A caster's upright stem, a 1.6 mm steel wire, turns in a fixed brass bush under a small robot's deck. Two of these hold it at the right height, one above the bush and one below, turning with the wire.

The lower one bears the robot's nose, 2 N, against a face 5.5 mm across; the wire is straight for 7.9 mm below that face. The upper one has 5.1 mm between the bush and the deck, in a slot 7 mm wide that is open to the front. The height must be adjustable with a hand tool, so that the deck can be set level. Indoor use, ten a year.

The height is set on the finished robot, so the collar has to clamp anywhere along the wire. A ring with one radial set screw does that, and the key reaches it through the slot's open front.

The upper slot sets the size. At 6 mm across, the collar turns with 0.5 mm to spare on each side, and at 4.2 mm long it leaves 0.9 mm of the height for running clearance. The same part suits the lower place, where its flat end, 5.4 mm across inside the chamfer, covers nearly all of the 5.5 mm bearing face.

Its 1.7 mm bore slides over the wire and leaves 2.15 mm of wall, enough thread for an M2 x 2 screw. Holding 2 N is easy for that screw.

The collar is turned from brass, tapped and nickel plated, with 0.3 mm chamfers on its edges.

The part in build123d (millimetres):

```python
"""Stem collar."""

from build123d import *

UP = (Align.CENTER, Align.CENTER, Align.MIN)
LEAD_IN, MOUTH = 0.3, 0.2  # chamfers on the collar's outer edges, and on its bore
SET_SCREW_D = 2
WIRE_BORE = 1.7
COLLAR_L = 4.2
STEM_COLLAR_D = 6


def upside_down(x, y, z):
    return Location((x, y, z), (180, 0, 0))


def mouth(d, place):
    """The lead-in of a hole, on a face that looks along the place's z."""
    with Locations(place):
        CounterSinkHole(d / 2, d / 2 + MOUTH, 2 * MOUTH, 90)


def bore(d, below=None, above=None):
    """A through hole on the z axis, with a lead-in on the face below, the face above, or both."""
    Hole(d / 2)
    if below is not None:
        mouth(d, upside_down(0, 0, below))
    if above is not None:
        mouth(d, Location((0, 0, above)))


def across(x, y, z, way=1):
    """A hole's place on a face that looks along x."""
    return Location((x, y, z), (0, way * 90, 0))


d = STEM_COLLAR_D
screw_d = SET_SCREW_D

with BuildPart() as collar:
    Cylinder(d / 2, COLLAR_L, align=UP)
    chamfer(collar.edges().filter_by(GeomType.CIRCLE), LEAD_IN)
    bore(WIRE_BORE, 0, COLLAR_L)
    with Locations(across(0, 0, COLLAR_L / 2)):
        Cylinder(screw_d / 2, d, align=UP, mode=Mode.SUBTRACT)

result = collar.part
```
